This is the open-backed load bed of a toy dump truck, which must hold 60 cm³ of dry sand when level and pour it out when tipped back 55 degrees about a hinge 70 mm behind the front axle and 16.2 mm above the floor. Measured from the same axle and floor, it is welded to a rail whose top is at z = 26, from x = 22 to 66.7 and 26.4 mm wide, with 3 mm studs 0.5 mm high on the centre line at x = 28 and 61; 21.5 mm tyres at x = 46.5 and 71.5 reach 25.5 mm out from the centre line, and the cab in front has its back at x = 16 and its roof at z = 57.5. A finger lifts it by its top front edge, over the roof, and a hand leans in it or tugs its sides with 50 N; it lives in sand and damp, must have no sharp edges, and 200,000 are made a year.

One blank of 0.9 mm DC01 gives canopy, front wall, floor, tail and sides, with no seam along the floor. A progressive die folds it at a single 1 mm radius, then it is deburred, welded and painted. Relief slits of about 0.8 mm separate the folds and let a little sand through. Beside the tail, each side's fold runs out between x = 74.5 and 78.5. A tail of one width would leave a gap there that grows to 1.8 mm, and dry sand would run out of the load. So the tail widens by 1 mm on each side between x = 74.5 and 77 and stays so to its end, which keeps the gap under 1 mm all along.

The tail rises 20 degrees over 14 mm to hold the load, and still slopes down 35 degrees at full tip. Its end curls under, about 5 mm above the floor there. The floor clears the rear tyres by 0.9 mm.

The sides' top edges turn in 2.6 mm, which leaves a rounded fold on top, and each side has three panels pressed 0.9 mm deep. Each front edge wraps 13 mm round the front wall and takes two 4 mm welds. The canopy's hem passes 1.7 mm above the cab.

The sides stand free at the tail. I estimate that in 0.76 mm sheet they would take a set there from about 45 N, short of the 50 N asked. The sheet is therefore 0.9 mm: strength in bending grows with the square of the thickness, so the sides stand about 45 × (0.9 / 0.76)² = 63 N.

CAD program (CadQuery, mm):

```python
"""Bed. Canopy, front wall, floor and tail are one strip. The tail ends in a curl, which turns its cut edge in under it."""

from math import atan2, cos, degrees, radians, sin, tan
import cadquery as cq

BED_T = 0.9  # in 0.76 the sides would take a set at the tail from about 45 N
BEND_R = 1  # inside radius of the folds
SLIP = 0.1  # play of the rail's studs in the floor's holes
BED_Z, BED_HALF, BED_FRONT, FOOT_X, RUN_OUT_X = 26, 25.5, 17.3, 19.5, 78.5  # a side's front edge, and where its fold begins and has run out
RIM = [(91.5, 32.5), (88, 47.3), (85.2, 50), (49, 53), (31, 62.8), (15.4, 62.8)]  # a side's turned-in edge, from the tail to the nose
RIM_W, SLIT, RELIEF, SIDE_NOSE_Z = 2.6, 0.8, 0.4, 57  # SLIT, RELIEF: width of a relief, and how far it passes the fold
HEAD_HALF, KINK_Z, HEAD_LEAN = 23.85, 50.5, 20  # the front wall, whose edges clear the flaps' folds
HEAD_HOLE_Y, HEAD_HOLE_Z = (3, 16), (53, 57.5)
CANOPY_X, CANOPY_Z, HEM_Z, EAVE_X, EAVE_FLARE = 3.5, 63.5, 59.2, (5.5, 12.6), 1.5  # EAVE: the skirt at each end of the canopy
TAIL_X, TAIL_L, TAIL_RISE, CURL = 77, 14, 20, 270
PANEL_X, PANEL_L, PANEL_PITCH, PANEL_DEPTH, PANEL_RAMP, PANEL_R = 32.5, 13.4, 22.2, 0.9, 1.3, 0.5  # the panels' floors; PANEL_X: the first one's middle
PANELS_Z = [(32.3, 45.4), (32.3, 44), (34.3, 42.7)]
FLAP_Z, FLAP_W, FLAP_GAP = (31, 48), 13, 0.05  # each side's front edge is folded round the front wall
SPOTS_Z, SPOT_Y, SPOT_D = (35, 44), 17, 4  # and spot welded to it
STUDS_X = (28, 61)
STUD_D = 3


def slope(angle):
    return tan(radians(angle))


def head_x(z):
    """Middle of the sheet in the bed's front wall."""
    return BED_FRONT + FLAP_GAP + 1.5 * BED_T - max(z - KINK_Z, 0) * slope(HEAD_LEAN)


def box_corners(u0, u1, v0, v1, r=0):
    return [(u0, v0, r), (u1, v0, r), (u1, v1, r), (u0, v1, r)]


def outline(face, corners):
    """A closed line on a workplane, through corners (u, v) or (u, v, radius)."""
    points = [cq.Vector(*c[:2]) for c in corners]
    for k, corner in enumerate(corners):
        point, r = points[k], (*corner, 0)[2]
        back = (points[k - 1] - point).normalized()
        ahead = (points[(k + 1) % len(points)] - point).normalized()
        half = back.getAngle(ahead) / 2
        start = point + back * (r / tan(half))
        face = face.lineTo(start.x, start.y) if k else face.moveTo(start.x, start.y)
        if r:
            middle = point + (back + ahead).normalized() * (r / sin(half) - r)
            face = face.threePointArc(middle, point + ahead * (r / tan(half)))
    return face.close()


def prism(corners, axis, start, end):
    """An outline in (y, z), (x, z) or (x, y), drawn out along X, Y or Z."""
    plane, way = {"X": ("YZ", 1), "Y": ("XZ", -1), "Z": ("XY", 1)}[axis]
    return outline(cq.Workplane(plane).workplane(offset=way * start), corners).extrude(way * (end - start))


def folded(points, axis, start, end):
    """Strip bent along a middle line, and drawn out along an axis."""
    ways = [atan2(b[1] - a[1], b[0] - a[0]) for a, b in zip(points, points[1:])]
    left, right = [], []
    for (u, v), before, after in zip(points, ways[:1] + ways, ways + ways[-1:]):
        mitre, middle = BED_T / 2 / cos((after - before) / 2), (before + after) / 2
        du, dv = -mitre * sin(middle), mitre * cos(middle)
        turn = sin(after - before)
        inside, outside = (BEND_R, EDGE_R) if turn else (0, 0)
        left.append((u + du, v + dv, inside if turn > 0 else outside))
        right.append((u - du, v - dv, outside if turn > 0 else inside))
    return prism(left + right[::-1], axis, start, end)


EDGE_R = BED_T + BEND_R  # outside radius of the bed's folds
FLOOR_MID, CANOPY_MID = BED_Z + BED_T / 2, CANOPY_Z - BED_T / 2
FLOOR_HALF = BED_HALF - EDGE_R  # where the sides' folds begin
TAIL_HALF, HEAD_FOOT, SHOULDER_Z = FLOOR_HALF - SLIT, BED_Z + EDGE_R + RELIEF, CANOPY_Z - EDGE_R - 0.1
LIP_HALF = BED_HALF - BED_T - SLIT  # the tail widens to this where the sides' folds run out, to hold the sand
RELIEF_X = (head_x(BED_Z) - BED_T / 2 + EDGE_R + RELIEF, TAIL_X - 2.5)  # where the slits beside the front fold and the tail end
HEAD_EDGE = [(TAIL_HALF, HEAD_FOOT), (HEAD_HALF, HEAD_FOOT), (HEAD_HALF, SHOULDER_Z - 1), (FLOOR_HALF - RELIEF, SHOULDER_Z)]  # y, z
HEAD_HOLES = [box_corners(s * HEAD_HOLE_Y[0], s * HEAD_HOLE_Y[1], *HEAD_HOLE_Z, 0.5) for s in (-1, 1)]
EAVE = [(EAVE_X[1], SHOULDER_Z), (EAVE_X[1] + EAVE_FLARE, HEM_Z + 1, 0.9), (EAVE_X[1] + 1, HEM_Z, 0.6),
        (EAVE_X[0] - 1, HEM_Z, 0.6), (EAVE_X[0] - EAVE_FLARE, HEM_Z + 1, 0.9), (EAVE_X[0], SHOULDER_Z)]
SIDE_FRONT = [(RIM[-1][0], SIDE_NOSE_Z), (BED_FRONT, FLAP_Z[1] + SLIT, 0.5), (FOOT_X, FLAP_Z[1] + SLIT)]  # ends in the relief above the flap
PANELS = [(PANEL_X + k * PANEL_PITCH, (foot + top) / 2, top - foot) for k, (foot, top) in enumerate(PANELS_Z)]  # middle, height


def rim_corners():
    """For each corner of the rim: where its folds begin, the way out along its mitre, and the gap that is left there."""
    ways = [degrees(atan2(b[1] - a[1], b[0] - a[0])) % 360 for a, b in zip(RIM, RIM[1:])]
    for corner, before, after in zip(RIM, ways[:1] + ways, ways + ways[-1:]):
        half = (after - before) / 2
        angle = radians(before + half - 90)
        out = cq.Vector(cos(angle), sin(angle))
        yield cq.Vector(*corner) - out * (EDGE_R / cos(radians(half))), out, SLIT + (0.3 if half < 0 else -0.2)


def side_form(inset):
    """Outside (0) or inside (BED_T) of the left side, with its rim and sunk panels."""
    y, (x, z) = inset - BED_HALF, RIM[0]
    below = (2 * x - RIM[1][0], 2 * z - RIM[1][1])
    corners = [(*corner, 2.5) for corner in ((10, below[1]), below, *RIM[1:-1], (10, RIM[-1][1]))]
    form = outline(cq.Workplane("XZ", origin=(0, y, 0)), corners)
    if inset:
        form = form.offset2D(-inset)
    form = form.extrude(inset - RIM_W).faces("<Y").edges().fillet(EDGE_R - inset)
    for x, z, height in PANELS:
        sections = []
        for depth, ramp in ((PANEL_DEPTH, 0), (0, PANEL_RAMP)):
            u, v = PANEL_L / 2 + ramp, height / 2 + ramp
            face = cq.Workplane("XZ", origin=(0, y + depth, 0))
            sections.append(outline(face, box_corners(x - u, x + u, z - v, z + v, PANEL_R + ramp)).val())
        form = form.cut(cq.Workplane(obj=cq.Solid.makeLoft(sections)))
    return form


def bed_side():
    """The left side, with its fold from the floor and its flap."""
    (foot, out, _), *corners, _ = rim_corners()
    side = side_form(0).cut(side_form(BED_T))
    lower = [(FOOT_X, BED_Z + EDGE_R), (RUN_OUT_X, BED_Z + EDGE_R), *[(p.x, p.y) for p in (foot, foot + out * 10)]]
    side = side.cut(prism([(0, 70), (RIM[-1][0], 70), *SIDE_FRONT, *lower, (100, 0), (0, 0)], "Y", -30, 0))
    for root, out, gap in corners:
        mitre = cq.Plane(origin=(root.x, 0, root.y), xDir=(out.x, 0, out.y), normal=(0, -1, 0))
        side = side.cut(outline(cq.Workplane(mitre), box_corners(-RELIEF, 4 - RELIEF, -gap / 2, gap / 2, 0.25)).extrude(30))
    sections = []
    for k in range(7):  # the fold runs out beside the tail
        angle = radians(90 - 15 * k)
        plane = cq.Plane(origin=(0, -FLOOR_HALF, BED_Z + EDGE_R), xDir=(1, 0, 0), normal=(0, -sin(angle), cos(angle)))
        end = RELIEF_X[1] + (RUN_OUT_X - RELIEF_X[1]) * k / 6
        sections.append(outline(cq.Workplane(plane), box_corners(FOOT_X, end, -EDGE_R, -BEND_R)).val())
    side = side.union(cq.Workplane(obj=cq.Solid.makeLoft(sections)))
    x, y = BED_FRONT + BED_T / 2, BED_T / 2 - BED_HALF
    return side.union(folded([(FOOT_X, y), (x, y), (x, FLAP_W - BED_HALF)], "Z", *FLAP_Z))


front, rise = CANOPY_X + BED_T / 2, (cos(radians(TAIL_RISE)), sin(radians(TAIL_RISE)))
tail_end = (TAIL_X + rise[0] * TAIL_L, FLOOR_MID + rise[1] * TAIL_L)
spine = [(front, HEM_Z), (front, CANOPY_MID), *[(head_x(z), z) for z in (CANOPY_MID, KINK_Z, FLOOR_MID)], (TAIL_X, FLOOR_MID), tail_end]
curl = (
    cq.Workplane(cq.Plane(origin=(tail_end[0], 0, tail_end[1]), xDir=(0, -1, 0), normal=(rise[0], 0, rise[1])))
    .moveTo(HEAD_HALF / 2, 0)
    .rect(HEAD_HALF, BED_T)
    .revolve(CURL, (0, BEND_R + BED_T / 2), (-1, BEND_R + BED_T / 2))
)
bed = folded(spine, "Y", -HEAD_HALF, 0).union(curl)

plan = [(0, TAIL_HALF), (RELIEF_X[0], TAIL_HALF), (RELIEF_X[0], FLOOR_HALF), (RELIEF_X[1], FLOOR_HALF), (RELIEF_X[1], TAIL_HALF), (TAIL_X, LIP_HALF), (100, LIP_HALF), (100, 30), (0, 30)]
shoulder = [*HEAD_EDGE[2:], (FLOOR_HALF - RELIEF, 70), (30, 70)]
bed = (
    bed.cut(prism([(x, -y) for x, y in plan], "Z", BED_Z, HEAD_FOOT))
    .cut(prism(box_corners(TAIL_X, 100, -30, -LIP_HALF), "Z", BED_Z, KINK_Z))
    .cut(prism([(-y, z) for y, z in shoulder], "X", 0, 30))
    .cut(prism(HEAD_HOLES[0], "X", 10, 25))
)

y = BED_T / 2 - BED_HALF
nuggets = (  # the welds' nuggets
    cq.Workplane("YZ", origin=(BED_FRONT + BED_T, 0, 0))
    .pushPoints([(-SPOT_Y, z) for z in SPOTS_Z])
    .circle(SPOT_D / 2)
    .extrude(FLAP_GAP)
)
bed = (
    bed.union(folded([(RELIEF - FLOOR_HALF, CANOPY_MID), (y, CANOPY_MID), (y, SHOULDER_Z)], "X", *EAVE_X))
    .union(prism(EAVE, "Y", -BED_HALF, BED_T - BED_HALF))
    .union(bed_side())
    .union(nuggets)
    .mirror("XZ", union=True)
)

stud_holes = (
    cq.Workplane("XY", origin=(0, 0, FLOOR_MID))
    .pushPoints([(x, 0) for x in STUDS_X])
    .circle((STUD_D + SLIP) / 2)
    .extrude(BED_T, both=True)
)
result = bed.cut(stud_holes)
```
